At the free end of a motorised slide, this piece closes the frame and holds the ball screw's tail bearing, 8 x 19 x 6 mm with a 22 x 1.5 mm flange that lies on the inner face. From the frame's underside and mid-width, the bearing's axis is 45 mm up, M5 threads 16 mm deep lie at 10 mm height, ±10 and ±30 mm across, and 3 mm dowels stand out 4 mm at 17 mm height, ±32.5 mm across; the screw's end, with a circlip behind the bearing, reaches 8 mm past the inner face. Loads overhang it from a table 60 mm up, only the frame may touch the bed, an overrun can press the carriage against the inner face at axis height with about 3 kN, and 1,500 a year are needed for indoor machines.

The bearing carries little, so the overrun is the hard case. 3 kN acts 35 mm above the M5 screws: 105 N m, on a line where four 9.5 mm counterbores leave 42 mm of full thickness. That gives about 105,000 / (42 × 8² / 6) = 234 MPa, close to the yield of 6061-T6. The same push levers on the M5 screws with roughly 3.5 kN each, or 250 MPa.

I mill the plate from flat bar, with inner face, bearing seat and dowel holes from one set-up, so the seat lands on the screw's axis. The seat is 18.99 mm, a light press; tighter would pinch the balls. It runs through the full 8 mm, which leaves room behind the bearing for the circlip and brings the screw's end flush with the outer face.

The top is at 59 mm, so an overhanging load passes 1 mm above it. The bottom edge is 0.5 mm off the bed. Counterbores 5.2 mm deep sink the M5 heads.

CAD program (FreeCAD, mm):

```python
"""End plate."""

from math import radians, tan

import FreeCAD as App
import Part
from FreeCAD import Vector

WIDTH = 80
AXIS_Z = 45
EDGE = 0.3  # broken edges and the mouths of small holes
CORNER_R = 0.6
CLEARANCE = {3: 3.4, 4: 4.5, 5: 5.5}
DRILL_POINT = 140
DOWEL_D = 3
DOWEL_Y = 32.5
DOWEL_SLIP_D = DOWEL_D + 0.04
DOWEL_DRILL = 2.8
DOWEL_RUN_ON = 0.7
DOWEL_SLIPPED = 4.5
PLATE_DOWEL_Z = 17
CORE_YS, CORE_Z = (-30, -10, 10, 30), 10
CORE_THREAD = 5
END_PLATE_T, END_PLATE_H = 8, 59  # a load that overhangs the table passes 1 above it
PLATE_CBORE_D = 9.5
PLATE_CBORE_DEPTH = 5.2
PLATE_LIFT = 0.5  # only the base touches the bench
B698 = (8, 19, 6, 11.5, 3.2)  # tail
_, BEARING_D, _, _, _ = B698
BEARING_SEAT_D = BEARING_D - 0.01  # M7: a tighter seat would pinch the balls


def turned(outline):
    """A solid of revolution about z from (radius, z) points."""
    points = [Vector(r, 0, z) for r, z in outline]
    face = Part.Face(Part.makePolygon(points + points[:1]))
    return face.revolve(Vector(0, 0, 0), Vector(0, 0, 1), 360)


def drill_tip(d):
    return d / 2 / tan(radians(DRILL_POINT / 2))


def plain_hole(d, depth, mouth=EDGE, far_mouth=0):
    """What a hole takes away, from z = 0 down, with its chamfers."""
    far = [(d / 2, far_mouth - depth), (d / 2 + far_mouth, -depth)] if far_mouth else [(d / 2, -depth)]
    return turned([(0, 0), (d / 2 + mouth, 0), (d / 2, -mouth), *far, (0, -depth)])


def blind_hole(d, depth, drill, drilled):
    """A tapped or reamed hole, and the drilled one that runs on below it."""
    return turned([(0, 0), (d / 2 + EDGE, 0), (d / 2, -EDGE), (d / 2, -depth), (drill / 2, -depth), (drill / 2, -drilled), (0, -drilled - drill_tip(drill))])


def dowel_hole(d, depth, run_on=DOWEL_RUN_ON):
    return blind_hole(d, depth, DOWEL_DRILL, depth + run_on)


def counterbored_hole(d, depth, cbore_d, cbore_depth):
    return turned([(0, 0), (cbore_d / 2 + EDGE, 0), (cbore_d / 2, -EDGE), (cbore_d / 2, -cbore_depth), (d / 2, -cbore_depth), (d / 2, -depth), (0, -depth)])


def facing(hole, x, y, z, way):
    """The hole with its mouth at (x, y, z), in a face that looks along way (1 or -1) on the x axis."""
    return hole.rotated(Vector(0, 0, 0), Vector(0, 1, 0), way * 90).translated(Vector(x, y, z))


def plate(thickness, height, top_r, way):
    """A plate that closes the base: its inner face is x = 0, and its outer face looks along way."""
    corner = Vector(min(0, way * thickness), -WIDTH / 2, PLATE_LIFT)
    body = Part.makeBox(thickness, WIDTH, height - PLATE_LIFT, corner)

    along_x = [e for e in body.Edges if e.BoundBox.XLength > thickness / 2]
    body = body.makeFillet(top_r, [e for e in along_x if e.CenterOfMass.z > height / 2])
    along_x = [e for e in body.Edges if e.BoundBox.XLength > thickness / 2]
    body = body.makeFillet(CORNER_R, [e for e in along_x if e.CenterOfMass.z < height / 2])

    # The outlines of the inner and outer faces
    body = body.makeChamfer(EDGE, [e for e in body.Edges if e.BoundBox.XLength < thickness / 2])

    screw_hole = counterbored_hole(CLEARANCE[CORE_THREAD], thickness, PLATE_CBORE_D, PLATE_CBORE_DEPTH)
    holes = [facing(screw_hole, way * thickness, y, CORE_Z, way) for y in CORE_YS]
    # The dowels put the plate's bore on the screw's axis
    slip_hole = dowel_hole(DOWEL_SLIP_D, DOWEL_SLIPPED)
    holes += [facing(slip_hole, 0, y, PLATE_DOWEL_Z, -way) for y in (DOWEL_Y, -DOWEL_Y)]
    return body.cut(holes)


part = plate(END_PLATE_T, END_PLATE_H, CORNER_R, 1)
# Seat of an F698 bearing
seat = plain_hole(BEARING_SEAT_D, END_PLATE_T, EDGE, EDGE)
result = part.cut(facing(seat, 0, 0, AXIS_Z, -1))
Part.show(result)
```
